The camera head of an outdoor robot is a lying barrel, 172 mm in diameter and 184 mm long. Its lower half holds the tilt drive; this part is the upper half, taken off for repairs.

Datum: the barrel's centre, x along its axis.

- The lower half's rim lies level with the axis and carries foam tape 2 mm thick, which seals when squeezed by about a third.
- At both ends a 48 mm bearing boss stands up into the upper half. The tape runs over it too.
- The lower half has four flat lands inside, at x = ±80 mm, 10 mm wide, facing inward at 79 mm each side of the axis and reaching 23 mm below it.
- M4 screws enter through these lands from outside, pointing at the axis from 10° below level.
- Rain, sun and hail; IP54; it is the highest and most visible surface.

Make 200 a year.

Closed round ends, bearing cut-outs and inner lugs in one thin shell suit an investment casting. A356 with 2 mm walls is stiff enough for a cover that carries only weather and hands, and it paints like the half below.

The edge stops 1.4 mm above the axis, so the 2 mm tape is squeezed by 0.6 mm. Both ends are cut out to 50.8 mm, which leaves the same 1.4 mm over the bosses.

Four lugs, 10 mm wide, reach 22 mm below the axis inside the lower half. Their outer faces are milled to leave 0.2 mm to each land, so tightening a screw hardly bends the shell. The lugs are tapped M4: the screws come from outside, and no nut can fall into the drive.

The metal enters through a 16 mm pad under the crown, so the gate's mark stays out of sight.

The part in FreeCAD (millimetres):

```python
"""Head cap."""

from math import cos, radians, sin

import FreeCAD as App
import Part
from FreeCAD import Vector


def polar(r, angle):
    return r * cos(radians(angle)), r * sin(radians(angle))


BARREL_D = 172
BARREL_L = 184
CAP_SCREW_X, CAP_SCREW_DIP, CAP_WALL, CAP_GAP = 80, 10, 2, 1.4
CAP_LAND_Y = 79
CAP_LUG_W = 10
CAP_LUG_L = 22
CAP_LUG_PLAY = 0.2
CAP_GATE_D, CAP_GATE_Z = 16, BARREL_D / 2 - CAP_WALL - 1
BOSS_D = 48
X = Vector(1, 0, 0)


def barrel(inset):
    body = Part.makeCylinder(BARREL_D / 2 - inset, BARREL_L - 2 * inset,
                             Vector(BARREL_L / 2 - inset, 0, 0), -X)
    rims = [e for e in body.Edges if isinstance(e.Curve, Part.Circle)]
    return body.makeFillet(6 - inset, rims)


def cap_lug(x, side):
    inner, outer = CAP_LAND_Y - 8, CAP_LAND_Y - CAP_LUG_PLAY
    corners = [(inner, -CAP_LUG_L), (outer, -CAP_LUG_L), (outer, CAP_GAP),
               (BARREL_D / 2, CAP_GAP), (BARREL_D / 2, 48), (inner, 48)]
    points = [Vector(x - CAP_LUG_W / 2, side * y, z) for y, z in corners]
    profile = Part.Face(Part.makePolygon(points + points[:1]))
    return profile.extrude(X * CAP_LUG_W).common(barrel(1))


def cap_casting():
    """Its four lugs go between the housing's lands."""
    lugs = [cap_lug(x, side) for x in (-CAP_SCREW_X, CAP_SCREW_X) for side in (-1, 1)]
    upper = Part.makeBox(BARREL_L + 20, BARREL_D + 20, BARREL_D,
                         Vector(-BARREL_L / 2 - 10, -BARREL_D / 2 - 10, CAP_GAP))
    shell = barrel(0).cut(barrel(CAP_WALL)).common(upper)
    shell = shell.cut(Part.makeCylinder(BOSS_D / 2 + CAP_GAP, BARREL_L, Vector(BARREL_L / 2, 0, 0), -X))
    gate = Part.makeCylinder(CAP_GATE_D / 2, CAP_WALL, Vector(0, 0, CAP_GATE_Z))
    return shell.multiFuse(lugs + [gate]).removeSplitter()


result = cap_casting()
y, z = polar(BARREL_D / 2, -CAP_SCREW_DIP)
for x in (-CAP_SCREW_X, CAP_SCREW_X):
    for side in (-1, 1):
        result = result.cut(Part.makeCylinder(4 / 2, 16, Vector(x, side * y, z), Vector(0, -side * y, -z)))

Part.show(result)
```
